Behind the tilting head of a welding positioner stands a post for the torch. This beam carries the post's socket. The origin is the centre of the rear face of the beam's mounting plate; left and right are seen from the machine's front.

- Plate: mild steel, 70 mm high. The washers of its left screws end 53 mm to the left.
- Socket: a mild steel block, its left face 19 mm to the left, from 224 to 274 mm behind the plate, and from 25 mm below to 45 mm above the centre. The beam passes along that face.
- Post: axis 249 mm behind the plate, top 619 mm above the centre.
- Load: 6 kg at the post, and a 100 N push on its top from any side. The torch shouldn't wander by more than 2 mm.
- Head tilts from 0 to 90°; spatter and dust.
- Needed: 300 a year.

A sideways push on the post twists the beam with 100 N × 0.619 m = 62 N m, so it should be a closed section. I saw it from S235 tube, 30 × 50 × 3 mm, which welds to plate and socket.

The tube's walls enclose 27 × 47 mm at mid-thickness. Over its length it twists by 0.0016 rad, which moves the post's top by 1 mm. Slit open along one side, the same tube would twist about a hundred times as far.

To front or rear, the push and the stand's weight bend it with 77 N m. With the 50 mm side upright that is 77,000 / 5,260 = 15 MPa.

Between socket and washers there are 34 mm. A 30 mm tube leaves 4 mm for the weld beside the washers. At 274 mm length it ends flush with the socket's rear, so the block's full 50 mm can be welded to it.

CAD program (OpenSCAD, mm):

```openscad
// Bracket beam, about its own axis, which lies 34 mm to the left of the plate's centre.
// z = 0 is the plate's rear face, +z points to the rear, and y is upright.
// POST_Y is measured from the middle of the head, 130 mm in front of that face.

$fn = 96;

HEAD_W = 240;
POST_Y = 379;
BRACKET_T = 10;
BEAM_W = 30;
BEAM_H = 50;
BEAM_WALL = 3;
BEAM_R = 5;
SOCKET_W = 50;
BEAM_L = POST_Y + SOCKET_W / 2 - HEAD_W / 2 - BRACKET_T;

module rounded_rectangle(w, h, r) {
    offset(r = r)
        square([w - 2 * r, h - 2 * r], center = true);
}

linear_extrude(height = BEAM_L)
    difference() {
        rounded_rectangle(BEAM_W, BEAM_H, BEAM_R);
        rounded_rectangle(BEAM_W - 2 * BEAM_WALL, BEAM_H - 2 * BEAM_WALL, BEAM_R - BEAM_WALL);
    }
```
